Two of these carry each swinging wheel case of a ground robot on its pivot pin, one from each side. We use 24 a year.

The pin is stainless steel, 9.96 mm in diameter, and stands still. The aluminium case has a 14 mm bore. Beside the case's face, 2 mm away, stands a steel collar of 18 mm diameter, and the case must not rub on it. About 0.3 mm of play should remain there.

On one side the bore is less than 10 mm deep. The case swings slowly, about 30 degrees each way, in dust and wet grass, and nobody will grease it. At worst one bush carries 800 N across the pin.

Slow swinging without grease, in grit and wet, suits acetal on stainless steel. Nothing in the pair rusts. The shape is simple and the number small, so it is turned from rod.

The body is 7 mm long and 14.08 mm across, which presses it into the 14 mm bore by 0.08 mm. A 0.5 mm chamfer leads it in. The bore is 10.2 mm; pressing closes it a little, and the pin still turns freely.

A flange 20 mm across covers the whole collar and keeps it off the aluminium. At 1.7 mm thick it leaves the 0.3 mm of play in the 2 mm gap.

Body and flange together are 8.7 mm long and, less a 0.3 mm chamfer at each end of the bore, bear on 8.1 mm of pin. The worst load gives 800 / (10 x 8.1) = 10 MPa, which acetal takes at this slow speed.

The model, in build123d:

```python
"""Pivot bush."""

import math
from build123d import *

SLIP = 0.04
LEAD_IN = 0.5
PIN_D = 10
BUSH_D = 14
BUSH_L = 7
BUSH_FLANGE = (20, 1.7)
BUSH_PLAY = 0.2


def broken(points):
    """A turned profile (r, z) in which a third number chamfers that corner."""
    out = []
    for k, (r, z, *size) in enumerate(points):
        for r1, z1, *_ in (points[k - 1], points[(k + 1) % len(points)]) if size else ():
            f = size[0] / math.hypot(r1 - r, z1 - z)
            out.append((r + (r1 - r) * f, z + (z1 - z) * f))
        out += [] if size else [(r, z)]
    return out


def section(points):
    with BuildSketch(Plane.XZ) as sketch:
        with BuildLine():
            Polyline(*broken(points), close=True)
        make_face()
    return sketch.sketch


def bush_profile(outside, bore):
    flange, thick = BUSH_FLANGE
    return [(bore / 2, -BUSH_L, 0.3), (outside / 2, -BUSH_L, LEAD_IN), (outside / 2, 0), (flange / 2, 0), (flange / 2, thick), (bore / 2, thick, 0.3)]


BUSH_PROFILE = bush_profile(BUSH_D + 2 * SLIP, PIN_D + BUSH_PLAY)

with BuildPart() as bush:
    revolve(section(BUSH_PROFILE), Axis.Z)

result = bush.part
```
